At each end of a moving carriage, dust must be swept off the flat top of the aluminium profile it runs on. Design the sweeping element; it is renewed in service, and we need 600 a year.

Datum: the profile's top face and centre line. The element is held between the carriage's end face and a plastic wiper plate, in a recess 2.7 mm deep, 135.4 mm wide and reaching 10.2 mm up. Three plastic noses, 17.6 mm wide, pass through it at 0 and ±42 mm and reach 5 mm up; nothing is to be swept under them. Two steel sleeves of 11 mm diameter cross it at ±20 mm, with their centres 10.5 mm up.

It rubs at up to 5 m/s on a lightly oiled surface and should add little drag.

Felt holds a little oil, rubs softly and costs little to renew. One flat shape, cut from 3 mm sheet on a steel-rule die, does the whole job.

In its 2.7 mm recess the sheet is squeezed by 0.3 mm, which holds it without glue. Its lower edge reaches 0.3 mm below the profile's top, so it keeps touching with only light pressure. It is 135 mm wide and 10.3 mm high, and so drops into the recess with a little room.

Three gaps, 17.6 mm wide, fit closely round the noses. Above them a 5 mm strip joins the four sweeping pieces, so they are handled as one. Two round notches in the upper edge clear the sleeves and also keep the felt from shifting sideways.

The part in OpenSCAD (millimetres):

```openscad
/*
Wiper felt. Clamped between carriage and wiper plate, it sweeps the profile between the sliders' noses.

Drawn lying flat: x runs across the profile from its centre line, y upward from the felt's lower edge, 0.3 below the profile's top.
The heights among the constants count from the profile's underside; its top is at HEIGHT.
*/

$fn = 96;

HEIGHT = 80;
BAND_YS = [-42, 0, 42];
RECESS_W = 17.6;
PORT_Y = 20;
PORT_Z = 90.5;
SLEEVE_8 = [8.4, 11];  // steel sleeves that keep the screws' force off the plastic: bore, outside
SEAL_T = 3;
SEAL_SQUEEZE = 0.3;
SEAL_Y = 66;
END_SEAL_TOP = 90;
SEAL_Z = HEIGHT - SEAL_SQUEEZE;
END_SEAL_W = 2 * SEAL_Y + SEAL_T;
SHOE_TOP = 85;
eps = 0.01;

module felt() {
    linear_extrude(SEAL_T)
        difference() {
            translate([-END_SEAL_W / 2, 0])
                square([END_SEAL_W, END_SEAL_TOP - SEAL_Z]);

            for (y = BAND_YS)
                translate([y - RECESS_W / 2, -eps])
                    square([RECESS_W, SHOE_TOP - SEAL_Z + eps]);

            for (y = [-PORT_Y, PORT_Y])
                translate([y, PORT_Z - SEAL_Z])
                    circle(d = SLEEVE_8[1]);
        }
}

felt();
```
